- Keeps dirt out of a slot 26.2 mm wide along a profile 743 mm long. Datum: the profile's middle and top face.
- Bed: 36.6 mm wide, 0.25 mm below the top face.
- Two ferrite magnets, 3 mm wide, 16 mm either side of the middle, are to hold it down.
- A slide passes under it and lifts it 9.1 mm over a 75 mm radius, with 45 mm radii at the foot, on every stroke for years.
- Both ends rest level with the top face, on two ears that reach 5 mm into the slot from each profile end, and are clamped there. Past each profile end there is 1.8 mm of room for the strip. M2 screws stand 10.8 mm either side of the middle, 2 mm in from each profile end.
- It is pulled flat by hand, with up to 30 N, before clamping.
- Indoors, touched by hands; 5,000 a year.

It must be springy, rustproof and magnetic at once. Stainless 301 rolled hard is all three. The thickness follows from the bends: at 0.1 mm and 45 mm radius the stress is 190,000 x 0.1 / 90 = 211 MPa. At 0.2 mm it would double.

A width of 36 mm covers the slot by 4.9 mm on each side, lies over both magnets and leaves 0.3 mm to each edge of the bed. I buy it slit to this width with rounded edges, so nothing sharp is left along its length. One die crops and notches the ends.

The screws pass through open notches, 2.6 mm wide and 4.6 mm deep, instead of holes. The strip can then be drawn flat with the screws already in place, and its length, about 747 mm along the curve, needs no close tolerance. It leaves the die flat; the slide gives it its shape.

The model, in CadQuery:

```python
"""Cover strip. The strip as it lies, lifted through the slide. The slide's middle is y = 0, the profile's middle is y = 45 and its top face is z = 20."""

from math import cos, radians, sin
import cadquery as cq

STROKE = 600
AXIS_HEIGHT = 40
SLIDE_POSITION = 260  # from the drive end of the stroke
PROFILE_W = 60
DEAD_LENGTH = 143  # taken up by the carriage and the bearing bosses
PROFILE_L = STROKE + DEAD_LENGTH
BOTTOM = -AXIS_HEIGHT
TOP = BOTTOM + PROFILE_W
RECESS_DEPTH = 0.25
DRIVE_CAP_T = 19
DRIVE_BOSS_L = 10.5
END_BOSS_L = 5
STRIP_W = 36
STRIP_T = 0.1
STRIP_TUCK = 0.8
NOTCH_W, NOTCH_L = 2.6, 4.6  # open notches for the clamp screws let the strip be pulled flat
CREST_FLAT, CREST_R, FOOT_R, HUMP_ANGLE, HUMP_STRAIGHT = 0.5, 75, 45, 18, 10.5  # its way through the slide is close to its free bend
HUMP_END = CREST_FLAT / 2 + (CREST_R + FOOT_R + STRIP_T) * sin(radians(HUMP_ANGLE)) + HUMP_STRAIGHT * cos(radians(HUMP_ANGLE))
RAMP_R, RAMP_ANGLE, RAMP_START = 100, 2, 5.5  # its ends rise out of the bed onto the ears
RAMP_STRAIGHT = (RECESS_DEPTH - (2 * RAMP_R + STRIP_T) * (1 - cos(radians(RAMP_ANGLE)))) / sin(radians(RAMP_ANGLE))
RAMP_END = RAMP_START + (2 * RAMP_R + STRIP_T) * sin(radians(RAMP_ANGLE)) + RAMP_STRAIGHT * cos(radians(RAMP_ANGLE))
CLAMP_SCREW_X = 10.8
CLAMP_SCREW_Y = 2
CLAMP_SCREWS = [(side * CLAMP_SCREW_X, CLAMP_SCREW_Y) for side in (-1, 1)]
FLANGE_T = 10
BUFFER_L = 8
NUT_FACE = 53.5  # from the slide's middle
BUFFER_SEATS = (DRIVE_BOSS_L + END_BOSS_L + 2 * BUFFER_L + NUT_FACE + FLANGE_T - DEAD_LENGTH, NUT_FACE + FLANGE_T)
PROFILE_END = DRIVE_CAP_T + PROFILE_L
SLIDE_Y = DRIVE_CAP_T + DRIVE_BOSS_L + BUFFER_L - BUFFER_SEATS[0] + SLIDE_POSITION
STRIP_ENDS = (DRIVE_CAP_T - STRIP_TUCK - SLIDE_Y, PROFILE_END + STRIP_TUCK - SLIDE_Y)
STRIP_TAB = STRIP_TUCK + RAMP_START
STRIP_WAY = [  # after the tab at the drive end: each bend's angle and radius, and the flat that follows it
    (-RAMP_ANGLE, RAMP_R, RAMP_STRAIGHT), (RAMP_ANGLE, RAMP_R, SLIDE_Y - HUMP_END - DRIVE_CAP_T - RAMP_END),
    (HUMP_ANGLE, FOOT_R, HUMP_STRAIGHT), (-HUMP_ANGLE, CREST_R, CREST_FLAT), (-HUMP_ANGLE, CREST_R, HUMP_STRAIGHT),
    (HUMP_ANGLE, FOOT_R, PROFILE_END - RAMP_END - SLIDE_Y - HUMP_END),
    (RAMP_ANGLE, RAMP_R, RAMP_STRAIGHT), (-RAMP_ANGLE, RAMP_R, STRIP_TAB),
]


def bend_point(start, heading, radius, angle):
    """The point reached from start after turning by angle, to the left if it is positive."""
    r = radius if angle > 0 else -radius
    a, b = radians(heading), radians(heading + angle)
    return (start[0] + r * (sin(b) - sin(a)), start[1] + r * (cos(a) - cos(b)))


profile = cq.Sketch()
for lift in (0, STRIP_T):
    point = (STRIP_ENDS[0] + STRIP_TAB, TOP + lift)
    profile = profile.segment((STRIP_ENDS[0], TOP + lift), point)
    heading = 0
    for angle, radius, length in STRIP_WAY:
        r = radius + (STRIP_T - lift if angle > 0 else lift)
        middle = bend_point(point, heading, r, angle / 2)
        bend_end = bend_point(point, heading, r, angle)
        heading += angle
        flat_end = (bend_end[0] + length * cos(radians(heading)), bend_end[1] + length * sin(radians(heading)))
        profile = profile.arc(point, middle, bend_end).segment(bend_end, flat_end)
        point = flat_end
for y in STRIP_ENDS:
    profile = profile.segment((y, TOP), (y, TOP + STRIP_T))
profile = profile.assemble()

notches = (
    cq.Workplane("XY").workplane(offset=TOP)
    .pushPoints([(x, y) for x, _ in CLAMP_SCREWS for y in STRIP_ENDS])
    .slot2D(2 * NOTCH_L, NOTCH_W, 90)
    .extrude(1, both=True)
)

strip = cq.Workplane("YZ").placeSketch(profile).extrude(STRIP_W / 2, both=True).cut(notches)

result = strip
```
